- Moves four contact bridges together, 7.5 mm toward the mounting plate to close, up to 7.7 in passing. It insulates them from each other and from the drive.
- Datum: switch axis on the mounting plate; z outward; contacts open.
- Bridges 22 × 4 × 49 with a 4 mm hole: x 20, 56, 92, 130.75; underside z 24.5, the last one 24.0.
- On each, a spring of 10 mm, 13 long as fitted, 16.3 free; it presses 50 N open and 80 to 88 closed.
- Opening springs, 8 mm, push outward at z 21.5 under each bridge, 3 N each open and 6 closed.
- Drive: rollers on two 4 mm pins across, at x 38 and 111.4, z 44, just outside |y| 6.
- Housing guides leave at least 12.5 in y, and 28 in x at each pole. Cam slide above z 49.8, but for its cheeks, which reach down to z 29.3 outside |y| 6.25.
- Near arcs. 20,000 a year.

Each bridge and its spring sit in a closed frame, so the floor of the frame also pulls the bridge off its contacts. The frames are 27.5 wide and 12 deep with 2.5 mm walls, and run between the housing's guides. The last window lies 0.5 lower to suit its bridge.

An I-beam 8 high joins the frames. The outer springs overhang the pins by 18 to 19 mm, and 88 N there gives only about 10 MPa. Solid bosses surround the pin holes of 4.1.

A peg through each bridge's hole guides it and, with the contacts open, stands 3.2 above it into the spring. Closed, the bridge has risen 2 in its frame, the last one 2.5, so a peg of 1.5 would end 0.5 to 1 below the bridge's top and only friction would hold that end of the spring. With 3.2, at least 0.5 stays in the spring even in passing. The upper peg stands only 1 into its end: with 1.5 the spring would have to be squeezed to 8.3 mm to go in, past its solid length of 8.4. It goes in at 8.8, and cannot walk out.

Glass-filled flame-retardant polyamide insulates near the arcs. The mould parts in the middle plane, so windows and pin holes need no slides.

The model, in FreeCAD:

```python
"""Carrier. A frame round each bridge and its spring, on an I-beam that pulls the bridges off their contacts."""

import math

import FreeCAD as App
import Part
from FreeCAD import Vector

DRAFT, WALL = 0.5, 2.5
BODY_W, SINGLE_W, PITCH = 112, 37.5, 36
BODY_X, SINGLE_X = BODY_W / 2, BODY_W + SINGLE_W / 2
TRIPLE = (-PITCH, 0, PITCH)
POLES = [BODY_X + x for x in TRIPLE] + [SINGLE_X]
COPPER = 4
BAR_W = 22
BAR_Z = 11
TIP_T = 2
GAP = 5.5
LEADS = (0, 0, 0, 0.5)  # the fourth pole, the neutral, makes first and breaks last
BAR_TOP = BAR_Z + COPPER
BRIDGE_Z = BAR_TOP + 2 * TIP_T + GAP
CARRIER_H, CARRIER_FLOOR, CARRIER_ROOF, BEAM, CARRIER_PIN_Z = 12, BRIDGE_Z - 3, 41.5, 8, 44
LOWER_PEG, UPPER_PEG = 3.2, 1  # in the ends of a contact spring, which goes in squeezed between the two; the bridge rises up to 2.7 on the lower
PARTITIONS = [(a + b) / 2 for a, b in zip(POLES, POLES[1:])]
CARRIER_PINS = PARTITIONS[::2]
AXLE = 4


def outline(x, y, w, h, r, z):
    """A rounded rectangle, w x h, centred on x, y at height z."""
    x0, x1, y0, y1 = x - w / 2, x + w / 2, y - h / 2, y + h / 2
    up = Vector(0, 0, 1)
    return Part.Wire([
        Part.makeLine(Vector(x0 + r, y0, z), Vector(x1 - r, y0, z)),
        Part.makeCircle(r, Vector(x1 - r, y0 + r, z), up, 270, 360),
        Part.makeLine(Vector(x1, y0 + r, z), Vector(x1, y1 - r, z)),
        Part.makeCircle(r, Vector(x1 - r, y1 - r, z), up, 0, 90),
        Part.makeLine(Vector(x1 - r, y1, z), Vector(x0 + r, y1, z)),
        Part.makeCircle(r, Vector(x0 + r, y1 - r, z), up, 90, 180),
        Part.makeLine(Vector(x0, y1 - r, z), Vector(x0, y0 + r, z)),
        Part.makeCircle(r, Vector(x0 + r, y0 + r, z), up, 180, 270),
    ])


def blocks(places, w, h, z0, z1, r):
    """Drafted ribs, pads or pockets, w x h at z0, standing on the XZ plane towards -y."""
    inset = abs(z1 - z0) * math.tan(math.radians(DRAFT))
    solids = []
    for x, y in places:
        near = outline(x, y, w, h, r, z0)
        far = outline(x, y, w - 2 * inset, h - 2 * inset, r - inset, z1)
        solid = Part.makeLoft([near, far], True, True)
        solids.append(solid.rotated(Vector(0, 0, 0), Vector(1, 0, 0), 90))
    return solids


def rounds(places, d, z0, z1):
    """Drafted bosses, d across at z0."""
    length = abs(z1 - z0)
    inset = length * math.tan(math.radians(DRAFT))
    way = Vector(0, 0, 1 if z1 > z0 else -1)
    return [Part.makeCone(d / 2, d / 2 - inset, length, Vector(x, y, z0), way) for x, y in places]


window, high, top = BAR_W + 0.5, CARRIER_ROOF - BRIDGE_Z, CARRIER_ROOF + WALL
frame, face = window + 2 * WALL, CARRIER_H / 2
beam, span = [((POLES[0] + POLES[3]) / 2, CARRIER_ROOF + BEAM / 2)], POLES[3] - POLES[0] + frame - 2 * WALL

frames = blocks([(x, (CARRIER_FLOOR + top) / 2) for x in POLES], frame, top - CARRIER_FLOOR, 0, face, r=2)
half = blocks(beam, span, BEAM, 0, face, r=1)[0].fuse(frames)
half = half.cut(blocks(beam, span - 2 * WALL, BEAM - 2 * WALL, face, WALL / 2, r=1))
half = half.fuse(blocks([(x, CARRIER_PIN_Z) for x in CARRIER_PINS], 10, 9, 0, face, r=3))
half = half.cut(blocks([(x, BRIDGE_Z - lead + high / 2) for x, lead in zip(POLES, LEADS)], window + 0.1, high + 0.1, face, 0, r=0.5))
# the base's partitions shut pins and rollers in
half = half.cut([Part.makeCylinder(AXLE / 2 + 0.05, face, Vector(x, 0, CARRIER_PIN_Z), Vector(0, -1, 0)) for x in CARRIER_PINS])
half = half.removeSplitter()
carrier = half.fuse(half.mirror(Vector(0, 0, 0), Vector(0, 1, 0)))

pegs = []
for x, lead in zip(POLES, LEADS):  # pegs for bridge and springs
    for d, z0, z1 in [(3.7, CARRIER_FLOOR + 1, BRIDGE_Z - lead + COPPER + LOWER_PEG), (4.5, CARRIER_FLOOR + 1, CARRIER_FLOOR - 2.5), (4.5, CARRIER_ROOF + 1, CARRIER_ROOF - lead - UPPER_PEG)]:
        pegs += rounds([(x, 0)], d, z0, z1)

result = carrier.fuse(pegs)
Part.show(result)
```
